- Takes the landing push of a rear leg from its post into a stiff rib, past two thin decks.
- The decks' facing sides are 64 mm apart. Post and rib both stand between them.
- Datum: the rib's face. The post is 25 mm square with 3 mm corners; its axis is 35.4 mm from that face, and its sides are turned 42° to it.
- The rib has a window at mid-height, 28 mm high, from 42 mm inboard to 2 mm outboard of the post's axis.
- Load, estimated for a hard landing: 950 N up and 300 N inward on the post.
- Both joints are reached only from above, before the upper deck goes on.
- Left and right sides are mirrored; 200 a year.

The push is mostly vertical, so a sheet on edge carries it stiffly. One strip of 1 mm 5052-H32, bent once through 42°, lies flat on both the rib and the side of the post. Adhesive fits the access: the brace drops in from above, and no screw has to be reached.

It is 62 mm high, which leaves 2 mm under the upper deck. At the fold, 950 N on a lever of at most 47 mm gives 950 × 47 / (62² / 6) = 70 MPa, about a third of yield.

The web is 47 mm long and reaches across the post's flat. The flange on the rib is 20 mm long. The rib's window lies behind it, so only the strips above and below bond: 34 × 20 = 680 mm², or 1.5 MPa on average. The push also acts 26 mm out from the rib, at the middle of the post's flat, and so tips the brace. The strips' middles are 45 mm apart: as far as the decks don't hold the post upright, up to 950 × 26 / 45 = 550 N pulls the lower strip off the rib at the fold. Over its 18 mm that is 31 N/mm, more than a structural epoxy bears in peel. So the flange's bond alone won't do: once the brace is in, the wedge between web and rib must be filled from above with thickened epoxy, from the lower deck up to the window and 10 mm out from the fold. This adds 10 × 18 = 180 mm² on the rib, which takes the pull at 550 / 180 = 3 MPa on average. That joint is the weaker one and should be proved in a drop test, and the lower strip checked for lifting.

The brace has no holes, so the same part, turned over, fits the other side.

The model, in CadQuery:

```python
"""Leg brace. Carries a rear leg's push from its post to the rib on the middle arm's socket. It stands on the lower deck, and is bonded flat on both. In this model it lies on its flange: z = 0 is the flange's face on the rib, and the height runs along y."""

import math
import cadquery as cq

REAR_LEG = ((205, 68), 42, 32)
LEG_BRACE, LEG_BRACE_T = (20, 47, 62), 1  # its flange on the rib, its web out to the post, and its height


def polar(radius, angle):
    return radius * math.cos(math.radians(angle)), radius * math.sin(math.radians(angle))


def angle_bracket(foot, upright, width, thickness, bend):
    """Sheet bent up through an angle at the y axis, at an inner radius of one thickness; the foot lies along -x on z = 0."""
    along = cq.Vector(*polar(1, bend))
    inward = cq.Vector(-along.y, along.x) * thickness
    heel = cq.Vector(-thickness * math.tan(math.radians(bend / 2)), thickness)
    return (
        cq.Workplane("XZ")
        .polyline([(-foot, 0), (0, 0), along * upright, along * upright + inward, heel, (-foot, thickness)])
        .close()
        .extrude(width / 2, both=True)
        .edges(cq.selectors.NearestToPointSelector((heel.x, 0, heel.y)))
        .fillet(thickness)
        .edges(cq.selectors.NearestToPointSelector((0, 0, 0)))
        .fillet(2 * thickness)
    )


result = angle_bracket(*LEG_BRACE, LEG_BRACE_T, REAR_LEG[1])
```
